Two of these hold each battery down in a rover that tilts and takes 4 g bumps. With two batteries a rover and two rovers a year, that makes 8.

The battery weighs 3.7 kg, is 130 deep and 125 high, and has grooves across its top, 26 wide and 2 deep, for the purpose. Both ends of each groove's floor are chamfered by about 1.8, which makes room for a bend's inside radius. It stands on foam, 5 thick when free, which must end up squeezed by 30%.

Take the floor's upper face and the battery's middle as the datum. M5 threads lie under clearance holes in the floor, 85 in front of and behind the middle. A bulkhead's flange begins 108 behind the middle. Sockets and leads on the battery's top come close to the grooves, so nothing should stand above its top face. The case is dry inside.

The strap's height sets the squeeze, so a rigid strap suits better than webbing, which would depend on how hard somebody pulls. It is 2 mm 5052-H32, cut flat and folded four times into a hat.

Foam squeezed by 30% is 3.5 high. The groove's floor then lies at 3.5 + 125 − 2 = 126.5, and that is the inside height. When the feet meet the floor, the foam is right, with nothing to adjust. The 2 mm sheet fills the groove and ends flush with the battery's top.

It is 25 wide for the 26 groove, and 131 inside for the 130 battery. The feet reach 97 from the middle, 11 short of the flange, with a 5.5 hole at 85.

In a 4 g bump each strap holds 3.7 × 39 / 2 = 72 N, which is little for a 25 × 2 section.

The part in build123d (millimetres):

```python
"""Battery strap."""

import math
from build123d import *

CLEAR = {3: 3.4, 4: 4.5, 5: 5.5, 6: 6.6}
DOWN = (Align.CENTER, Align.CENTER, Align.MAX)


class Round(float):
    """A corner radius in a profile, where a plain number is a chamfer."""


def both(values):
    return sorted({s * v for v in values for s in (-1, 1)})


def corners(profile):
    """A closed profile's points with chamfers and radii worked in; an arc's end carries its signed radius."""
    out = []
    for before, here, after in zip(profile[-1:] + profile[:-1], profile, profile[1:] + profile[:1]):
        if len(here) == 2:
            out.append(here)
            continue
        p, size = Vector(*here[:2]), here[2]
        a, b = (Vector(*before[:2]) - p).normalized(), (Vector(*after[:2]) - p).normalized()
        rounded = isinstance(size, Round)
        back = size / math.tan(math.radians(a.get_angle(b)) / 2) if rounded else size
        start, end = tuple(p + a * back)[:2], tuple(p + b * back)[:2]
        out += [start, (*end, math.copysign(size, a.cross(b).Z)) if rounded else end]
    return out


def section(profile, plane=Plane.XZ):
    """The face inside a profile."""
    points = corners(profile)
    with BuildSketch(plane) as face:
        with BuildLine():
            for a, b in zip(points, points[1:] + points[:1]):
                RadiusArc(a[:2], b[:2], b[2]) if len(b) == 3 else Line(a[:2], b)
        make_face()
    return face.sketch


def drill(plane, points, d, depth):
    """Holes into the face that the plane lies on."""
    with Locations(*[plane.location * Pos(*p) for p in points]):
        Cylinder(d / 2, depth, align=DOWN, mode=Mode.SUBTRACT)


def top(z):
    return Plane.XY.offset(z)


BATTERY = (170, 130, 125)
STRAP_W = 25
STRAP_FOOT_Y = 85
STRAP_FOOT = 97
SKIN = 2
BATTERY_LIFT = 3.5
STRAP_IN, STRAP_WAIST = BATTERY[1] / 2 + 0.5, 2
STRAP_H = BATTERY_LIFT + BATTERY[2] - STRAP_WAIST

r, big, out = Round(SKIN), Round(2 * SKIN), STRAP_IN + SKIN
half = [(STRAP_IN, STRAP_H, r), (STRAP_IN, 0, big), (STRAP_FOOT, 0), (STRAP_FOOT, SKIN), (out, SKIN, r), (out, STRAP_H + SKIN, big)]
with BuildPart() as strap:
    extrude(section(half + [(-u, *rest) for u, *rest in half[::-1]]), STRAP_W / 2, both=True)
    drill(top(SKIN), [(u, 0) for u in both([STRAP_FOOT_Y])], CLEAR[5], SKIN)

result = strap.part
```
